The side door of a battery vehicle carries the operator's controls. They must sit behind the door's outer face, so that nothing is knocked off in a doorway. This piece holds them.

- The door is 3 mm steel sheet with an opening 331 × 119, long side level. The piece joins its inner face for good and closes the opening.
- Controls to arrange, with size in front, height above their panel and panel hole:
  - meter 76 × 62, 14 high, hole 52
  - battery isolator 78 round, 26 high, hole 52
  - stop button 40 round, 31 high, hole 22
  - key switch 40 round, 34 high with its key, hole 22
  - reset button 30 round, 26 high, hole 22
- Each is held by a nut from behind.
- Used with gloves, in dust and spray.
- 60 a year.

The tallest control sets the depth. The key stands 34 mm high, so the floor lies 37 mm behind the door's outer face and leaves 3 mm in hand.

I fold a pan, 337 × 125 × 37 outside, from 3.04 mm DC01 sheet. It is laser-cut with its holes, bent up on four sides and welded to the steel door, then coated with it. Its inside matches the opening, so the door's edge and the pan's wall run flush.

Bending alone leaves each corner with a slit of 0.6 mm between the walls and a hole of about 6 × 6 mm, 9 high, at the floor, and spray would get through to the backs of the controls. So all four corners are welded shut from floor to rim before the pan goes on the door, and ground flush at the rim, so that it lies flat there. The seam with the door runs all round, to keep spray out under the rim.

The meter sits at the left and the isolator at the right, with the three small controls staggered between them. The stop button is highest, with at least 17 mm to the other controls and 12 to the upper wall, so a gloved hand finds it. The tightest places are 7 mm, between reset button and isolator and between key switch and lower wall. Holes are 0.4 over the controls' threads: 22.4 and 52.4.

CAD program (FreeCAD, mm):

```python
"""Control recess, seen from the front: X to the right, Y up.

z = 0 is the back of its floor, 40 behind the door's outer face. RECESS_AT and PANEL are in the vehicle's coordinates.
"""

import FreeCAD as App
import Part
from FreeCAD import Vector

T3 = 3.04
RECESS_AT, RECESS_SIZE = (-108.5, 390.5), (337, 125, 37)
PANEL = {"display": (-188, 386), "stop": (-88, 418), "key": (-112, 358), "button": (-62, 372), "isolator": (-4, 392)}


def holes(shape, spots, d, depth):
    """Cut holes up from z = 0."""
    return shape.cut([Part.makeCylinder(d / 2, depth, Vector(x, y, 0)) for x, y in spots])


def block(x, y, z):
    """A box between pairs of coordinates."""
    return Part.makeBox(*(abs(b - a) for a, b in (x, y, z)), Vector(min(x), min(y), min(z)))


def trough(x, y, z, radius):
    """A block centred on the Z axis, with its two bottom edges along Y rounded."""
    body = block((-x, x), (-y, y), z)
    edges = [e for e in body.Edges
             if abs(e.CenterOfMass.z - z[0]) < 1e-6 and abs(abs(e.CenterOfMass.x) - x) < 1e-6]
    return body.makeFillet(radius, edges)


def channel(x, y, depth, t):
    """A sheet with two walls folded up at -x and x."""
    return trough(x, y, (0, depth), 2 * t).cut(trough(x - t, y, (t, depth), t))


def tray(length, width, depth, t):
    """A sheet on XY with four walls folded up and its corners welded shut."""
    x, y, bend = length / 2, width / 2, 2 * t
    across = channel(x, y - bend, depth, t)
    along = channel(y, x - bend, depth, t).rotated(Vector(0, 0, 0), Vector(0, 0, 1), 90)
    walls = block((-x, x), (-y, y), (bend + t, depth)).cut(
        block((t - x, x - t), (t - y, y - t), (bend + t, depth)))
    welds = []
    for i in (-1, 1):  # the welds: each fills the hole at the floor
        for j in (-1, 1):
            welds.append(block((i * (x - bend), i * (x - t / 2)), (j * (y - bend), j * (y - t / 2)), (t / 2, bend + t)))
    return across.multiFuse([along, walls] + welds).removeSplitter()


pan = tray(*RECESS_SIZE, T3)
spot = {name: (x - RECESS_AT[0], y - RECESS_AT[1]) for name, (x, y) in PANEL.items()}
pan = holes(pan, [spot["stop"], spot["key"], spot["button"]], 22.4, T3)  # IEC 60947-5-1
pan = holes(pan, [spot["isolator"], spot["display"]], 52.4, T3)

result = pan
Part.show(result)
```
